A compact air cylinder hangs in the middle of a robot's gripper head and pushes upward. This piece sits underneath and passes the reaction to two posts.

Positions are from the cylinder's axis.
- The cylinder's base is 54.5 mm square, with two M6 threads on one diagonal, at (19, 19) and (-19, -19) mm.
- The posts are 12 mm across and stand at 42 mm on either side, on one centre line. Their lower ends are level with the cylinder's base and have M6 threads.
- The thrust is 750 N at 6 bar, at every grip.
- Finger cranks move outside a radius of 90 mm.
- Every gram counts against the arm's payload.
- 40 a year.

Base and post ends are level, so a flat plate joins them. I cut it by laser from 5 mm aluminium 6061-T6, which weighs a third of steel.

It is 60 x 106 mm. The width covers the cylinder's base, and the length leaves 11 mm beyond each post's centre, enough for a screw head. With 8 mm corners it stays well inside the cranks' 90 mm.

The thrust bends it between the posts. In the worst case all 750 N would act at the middle of the 84 mm span: 750 x 84 / 4 = 15.8 N m, or 63 MPa on 60 x 5 mm. In fact the stiff cylinder base spreads it. The alloy yields at about 275 MPa, which leaves room for the many cycles.

Four 6.6 mm holes take M6 screws from below: two into the cylinder, two into the posts. All four come out from one side for service.

The part in CadQuery (millimetres):

```python
"""Cylinder seat."""

import cadquery as cq

CLEAR = {2.5: 2.9, 3: 3.4, 4: 4.5, 5: 5.5, 6: 6.6, 8: 9, 10: 11, 12: 13.5}

GRIP_BOLTS = 38
POST_Y = 42
SEAT_T = 5
CYLINDER_THREADS = [(s * GRIP_BOLTS / 2, s * GRIP_BOLTS / 2) for s in (-1, 1)]

seat = (
    cq.Workplane("XY")
    .box(60, 2 * (POST_Y + 11), SEAT_T, centered=(True, True, False))
    .translate((0, 0, -SEAT_T))
    .edges("|Z")
    .fillet(8)
)
seat = seat.cut(
    cq.Workplane("XY")
    .pushPoints(CYLINDER_THREADS + [(0, s * POST_Y) for s in (-1, 1)])
    .circle(CLEAR[6] / 2)
    .extrude(-SEAT_T)
)

result = seat
```
